- Closes the driven end of a covered ball-screw slide and holds the screw's thrust bearings. 450 a year, indoors.
- Datum: joint with the slide's channel, centreline, underside.
- Channel end: M4 threads at ±23, height 7; two 3 mm pins, 5 proud, at ±13, height 2.75.
- Screw axis at height 33. Two bearings, 8 x 19 x 6, start 8 from the joint. Their outer rings' faces begin at 15.4 diameter. A 24 mm ring clamps them from outside.
- Drive unit: face 25 from the joint, M4 threads at ±22, heights 24 and 42, screwed from the joint side.
- Two covers, 2 thick, wrap 54 wide and 46 high over the first 9.7; M3 screws at 5, ±17. Their edges stand 14 apart.
- A sealing band lies at height 48, with M3 screws at 5, ±3.4.
- A bumper sleeve, 20 outside, sits round the screw at the joint.
- Thrust: 200 N peak, 400 N at stall.

The bearings decide the process. Their 19 mm seat and the clamp ring's 24 mm seat must share one axis, so I mill the block from 6061 plate and bore both from the outer face in one set-up.

The bearing seat ends 8 mm from the joint at a shoulder with a 15 mm bore. That supports the outer ring and stays clear of the inner one. At stall the ring presses on it with 400 N / 97 mm² = 4.1 MPa. Behind it a recess 20 mm wide and 2 deep holds the bumper, which leaves 6 mm of metal.

The first 10 mm is a tongue, 54 x 46 mm, on which the covers lie. Between their edges a pad 11.8 mm wide rises to 48, so the band lies level with the covers. The rest is 58 x 48 mm, flush with the covers' outside. The two channel screws are sunk 13 mm, so their heads stay under the drive unit.

The model, in FreeCAD:

```python
"""Bearing block."""

import FreeCAD as App
import Part
from FreeCAD import Vector

RIGHT = Vector(1, 0, 0)
LEFT = Vector(-1, 0, 0)
UP = Vector(0, 0, 1)
SIDES = (-1, 1)
PITCH = {2.5: 0.45, 3: 0.5, 4: 0.7, 5: 0.8, 6: 1, 8: 1.25, 20: 1.5}  # ISO metric; M20 fine, for cable glands
CLEAR = {2.5: 2.9, 3: 3.4, 4: 4.5, 5: 5.5, 6: 6.6, 8: 9}  # ISO 273 medium
SINK = {2.5: 5, 3: 6, 4: 7.5, 5: 9.5, 6: 11, 8: 14}  # counterbores for ISO 4762
LEAD_IN = 0.4
DOWEL_IN = 5
SLIPPED = 0.02
DOWEL_DEEP = DOWEL_IN + 1.2
SEAT = 0.5
SLIDE_W = 58
SLIDE_H = 48
SLIDE_WALL = 2
SLIDE_EDGE = 2
CORE_W, CORE_H = SLIDE_W - 2 * SLIDE_WALL, SLIDE_H - SLIDE_WALL
SCREW_Z, FLOOR, RIB_W, RIB_H = 33, 5, 8, 14
RIB_Y, RIB_Z = (CORE_W - RIB_W) / 2, RIB_H / 2
TONGUE = 10
END_SCREW_X = 5
COVER_SCREW_Y = 17
STRIP_SCREW_Y = 3.4
PAD_W = 11.8
PAD_R = 1.6
FIXED_L = 25
BEARING_X = 8
RING_D = 24
RING_BORE = 15
FIXED_BEARING = (8, 11.6, 15.4, 19, 6)
RING_X = BEARING_X + 2 * FIXED_BEARING[4]
BUMPER_D = 20
BUMPER_SEAT = 2
DRIVE_BOLTS = [(s * 22, SCREW_Z + t * 9) for s in SIDES for t in SIDES]
END_DOWELS = [(s * 13, (FLOOR + SEAT) / 2) for s in SIDES]


def drill(shape, points, face, d, depth=2 * FIXED_L):
    """Holes from points on a face that looks along face."""
    for p in points:
        shape = shape.cut(Part.makeCylinder(d / 2, depth, Vector(*p), -face))
    return shape


def tap(shape, points, face, m, depth):
    """Blind threads, drilled three pitches deeper."""
    shape = drill(shape, points, face, m, depth)
    return drill(shape, points, face, round(m - PITCH[m], 2), depth + 3 * PITCH[m])


def counterbore(shape, points, face, m, depth):
    shape = drill(shape, points, face, CLEAR[m])
    return drill(shape, points, face, SINK[m], depth)


def bore(shape, at, face, d, depth):
    """A seat with a lead-in."""
    shape = drill(shape, [at], face, d, depth)
    return shape.cut(Part.makeCone(d / 2 + LEAD_IN, d / 2, LEAD_IN, Vector(*at), -face))


def dowel_holes(shape, points, face, d):
    """Blind reamed holes for dowel pins."""
    for p in points:
        shape = bore(shape, p, face, d, DOWEL_DEEP)
    return shape


def chamfered(x, length, width, height, top):
    """A block along x with cut top corners."""
    y = width / 2
    corners = [(-y, 0), (y, 0), (y, height - top), (y - top, height), (top - y, height), (-y, height - top), (-y, 0)]
    profile = Part.makePolygon([Vector(x, *c) for c in corners])
    return Part.Face(profile).extrude(Vector(length, 0, 0))


def end_block(length):
    """x = 0 is the inner face; the side covers lie on its tongue, the band on the pad between them."""
    tongue = chamfered(0, TONGUE, CORE_W, CORE_H, 1.5)
    pad = Part.makeBox(TONGUE, PAD_W, SLIDE_H - CORE_H, Vector(0, -PAD_W / 2, CORE_H))
    tongue = tongue.fuse(pad).removeSplitter()
    pad_edges = [
        e for e in tongue.Edges
        if abs(abs(e.CenterOfMass.y) - PAD_W / 2) < 0.01 and abs(e.CenterOfMass.z - CORE_H) < 0.01
    ]
    tongue = tongue.makeFillet(PAD_R, pad_edges)
    end = tongue.fuse(chamfered(TONGUE, length - TONGUE, SLIDE_W, SLIDE_H, SLIDE_EDGE)).removeSplitter()
    end = bore(end, (0, 0, SCREW_Z), LEFT, BUMPER_D, BUMPER_SEAT)
    end = counterbore(end, [(length, s * RIB_Y, RIB_Z) for s in SIDES], RIGHT, 4, length - 12)
    end = tap(end, [(END_SCREW_X, s * COVER_SCREW_Y, CORE_H) for s in SIDES], UP, 3, 7.5)
    end = tap(end, [(END_SCREW_X, s * STRIP_SCREW_Y, SLIDE_H) for s in SIDES], UP, 3, 5.7)
    return dowel_holes(end, [(0, *p) for p in END_DOWELS], LEFT, 3 + SLIPPED)


fixed = end_block(FIXED_L)
fixed = drill(fixed, [(0, 0, SCREW_Z)], LEFT, RING_BORE)
fixed = bore(fixed, (FIXED_L, 0, SCREW_Z), RIGHT, RING_D, FIXED_L - RING_X + 0.3)
fixed = bore(fixed, (RING_X - 0.3, 0, SCREW_Z), RIGHT, FIXED_BEARING[3], RING_X - 0.3 - BEARING_X)  # H7 for a matched pair of 719/8
fixed = drill(fixed, [(0, y, z) for y, z in DRIVE_BOLTS], LEFT, CLEAR[4])

result = fixed
Part.show(result)
```
